Datum: the axis of a turning detector head; x right as seen from the front, y rearward, in mm.
- Carries the head, its motor and an electronics box, 12 kg in all, with threefold jolts.
- Supports: two angles below, M4 screws from beneath at x ±76, y -45, 30, 105.
- Head: sleeve with a 72 spigot and eight M4 screws on a 50.5 radius. Its detector hangs from four M4 screws from below at (±38, ±30).
- Motor, below at y 90: pilot 38.1, four M4 through-screws on a 47.14 square. It must shift ±2 in y to tension a belt.
- Sensor: two M3 at (57.3, 50.2) and (50.2, 57.3).
- Box: M4 at (-1, 166), (75, 166), (-20, 139), (-20, 193). Four leads up to 5 thick pass in a row along y at (-41, 166).
- Room: 180 wide between beams, y from -61 to 207. 3 a year.

Everything mounts square to one plane, so a flat plate with all positions cut in one setting keeps head, motor and sensor true to each other. It is laser-cut from 6061, and the screw holes are then tapped.

At 5 mm an M4 thread has seven turns, so no loose nuts are needed under the head or the box. For strength, a jolt of 353 N at mid-span gives 353 x 152 / 4 = 13,400 N mm. On that line the head's hole leaves 56 mm of plate in front of the motor's hole, which makes about 57 MPa even if nothing behind it helps.

The motor's pilot hole and its four screw holes are slots with 4 mm of travel, so the whole motor slides to tension the belt. The leads share one 40 x 12 mm slot.

The plate is 179 mm wide, which lets it drop between the beams, and 266 mm long.

The part in CadQuery (millimetres):

```python
"""Deck. The origin lies on the underside, on the detector head's axis."""

import math
import cadquery as cq

SIDES = (-1, 1)  # left, right
BEAM_GAP = 180
DECK_T = 5
DECK_W = BEAM_GAP - 1
DECK_FRONT = 6
DECK_REAR = 272
ANGLE_L = 180
ANGLE_Y = DECK_FRONT + ANGLE_L / 2
ANGLE_GAUGE = 14
ANGLE_DECK_HOLES = (-75, 0, 75)
HEAD_Y = 66
SLEEVE_PILOT = 72
SLEEVE_PCR, SLEEVE_SCREWS = 50.5, 8
HOLDER_HOLES = [(x, y) for x in (-38, 38) for y in (-30, 30)]
MOTOR_Y, MOTOR_SLIDE = 90, 2  # behind the head's axis
MOTOR_PILOT = 38.1
MOTOR_HOLES = [(x, y) for x in (-23.57, 23.57) for y in (-23.57, 23.57)]
INDEX_ANGLE = 45
INDEX_R = 68
INDEX_HOLES = [(8, -5), (8, 5)]
BOX_AT = (17, 232)
STEP_DRIVER_X, STEP_DRIVER_PITCH, USB_HUB_X, USB_HUB_PITCH = 20, 76, -37, 54
BOX_HOLES = [(STEP_DRIVER_X + s * STEP_DRIVER_PITCH / 2, 0) for s in SIDES] + [(USB_HUB_X, s * USB_HUB_PITCH / 2) for s in SIDES]
PORT_X, PORT_W, PORT_L = -58, 12, 40  # cable way through floor and deck


def polar(radius, angle):
    return radius * math.cos(math.radians(angle)), radius * math.sin(math.radians(angle))


def turned(x, y, angle):
    return polar(math.hypot(x, y), math.degrees(math.atan2(y, x)) + angle)


def circle_of(radius, count, start=0):
    return [polar(radius, start + k * 360 / count) for k in range(count)]


INDEX_SCREWS = [turned(INDEX_R + x, y, INDEX_ANGLE) for x, y in INDEX_HOLES]
DECK_PORT = (BOX_AT[0] + PORT_X, BOX_AT[1] - HEAD_Y)
SLEEVE_HOLES = circle_of(SLEEVE_PCR, SLEEVE_SCREWS, 180 / SLEEVE_SCREWS)
DECK_TAPS = (SLEEVE_HOLES + HOLDER_HOLES + [(s * (BEAM_GAP / 2 - ANGLE_GAUGE), ANGLE_Y + y - HEAD_Y) for s in SIDES for y in ANGLE_DECK_HOLES]
             + [(BOX_AT[0] + x, BOX_AT[1] + y - HEAD_Y) for x, y in BOX_HOLES])

deck = (
    cq.Workplane("XY", origin=(0, DECK_FRONT - HEAD_Y, 0))
    .box(DECK_W, DECK_REAR - DECK_FRONT, DECK_T, centered=(True, False, False))
    .edges("|Z").fillet(2)
    .faces(">Z").workplane(origin=(0, 0, 0))
    .hole(SLEEVE_PILOT + 0.3)
    .pushPoints([(0, MOTOR_Y)])
    .slot2D(2 * MOTOR_SLIDE + MOTOR_PILOT + 0.4, MOTOR_PILOT + 0.4, 90)
    .cutThruAll()
    .pushPoints([(x, MOTOR_Y + y) for x, y in MOTOR_HOLES])
    .slot2D(2 * MOTOR_SLIDE + 5, 5, 90)
    .cutThruAll()
    .pushPoints([DECK_PORT])
    .slot2D(PORT_L, PORT_W, 90)
    .cutThruAll()
    .pushPoints(DECK_TAPS)
    .hole(4)
    .pushPoints(INDEX_SCREWS)
    .hole(3)
)

result = deck
```
